Two rails run front to back along the top of a machine's clear hood. Datum: the rail's front end.

- Ends: each meets a 40 x 40 corner connector. The connectors stand 670 apart, and an M8 screw reaches 14 mm into the rail's middle.
- Post: a 40 x 40 upright with an M8 thread in its end meets the rail from below, 376 from the front. It is bolted from above with an M8x40 cap screw that needs 14 mm of thread, and the head must not stand out.
- Windows: roof and side panels hang on small blocks, held anywhere along the rail by M5 hammer nuts for 8 mm slots.
- Load: half of a 2 kg roof.
- 120 rails a year.

The window blocks want slots and the connectors want a 40 mm square, so a stock slotted profile 40 x 40 in 6063-T6 does both. It only has to be sawn to 670, drilled and tapped. Half of a 2 kg roof is nothing to it.

The profile's 6.8 mm core hole is already the right size for M8. It is tapped 16 deep at both ends, 2 mm more than the screws reach.

At 376 from the front a 9 mm hole goes right through, with a counterbore 14 wide and 14 deep from the top. That leaves 26 mm under the head, so an M8x40 screw enters the post by 14 mm, and its 8 mm head lies below the surface. The slots need no work, because the hammer nuts drop in at any place.

The model, in FreeCAD:

```python
"""Roof rail, along z from its front end; -y is its top."""

import FreeCAD as App
import Part
from FreeCAD import Vector

Y = Vector(0, 1, 0)
Z = Vector(0, 0, 1)
PROFILE = 40
MOUTH, LIP, FLOOR, WIDTH, CORE = 8.2, 4.5, 12.25, 20, 6.8  # slot I8
THREAD, SINK, DEPTH = 8, 14, 16  # thread, depth of the counterbore, depth of the end threads
HOOD_FRONT = -86
HOOD_BACK = 664
INNER_Y = (HOOD_FRONT + PROFILE, HOOD_BACK - PROFILE)
INNER_D = INNER_Y[1] - INNER_Y[0]
WINDOW_POST_Y = 330
CLEAR = 9
COUNTERBORE = 14


def mirrored(half):
    """A closed outline from its right half."""
    return [*half, *[(-u, v) for u, v in reversed(half) if u]]


def bore(point, way, diameter, depth):
    return Part.makeCylinder(diameter / 2, depth, point, way)


def profile(size, length):
    """A length of slotted profile along z."""
    face, root = size / 2, size / 2 - FLOOR
    floor_half = root - 1.75
    outline = mirrored([
        (floor_half, root),
        (WIDTH / 2, root + WIDTH / 2 - floor_half),
        (WIDTH / 2, face - LIP),
        (MOUTH / 2, face - LIP),
        (MOUTH / 2, face),
    ])
    points = [Vector(u, v, 0) for u, v in outline]
    groove = Part.Face(Part.makePolygon(points + points[:1])).extrude(Z * length)

    bar = Part.makeBox(size, size, length, Vector(-face, -face, 0))
    bar = bar.makeFillet(size / 10, [e for e in bar.Edges if abs(e.Length - length) < 1e-6])

    cuts = [bore(Vector(0, 0, 0), Z, CORE, length)]
    cuts += [groove.rotated(Vector(0, 0, 0), Z, angle) for angle in (0, 90, 180, 270)]
    cuts += [bore(Vector(x, y, 0), Z, 5.5, length) for x in (-15, 15) for y in (-15, 15)]
    return bar.cut(cuts)


rail = profile(PROFILE, INNER_D)

# tapped ends
rail = rail.cut([
    bore(Vector(0, 0, 0), Z, THREAD, DEPTH),
    bore(Vector(0, 0, INNER_D), -Z, THREAD, DEPTH),
])

# bolt hole, counterbored from -y
bolt = Vector(0, -PROFILE / 2, WINDOW_POST_Y - INNER_Y[0])
rail = rail.cut(bore(bolt, Y, CLEAR, PROFILE))
rail = rail.cut(bore(bolt, Y, COUNTERBORE, SINK))

result = rail.removeSplitter()
Part.show(result)
```
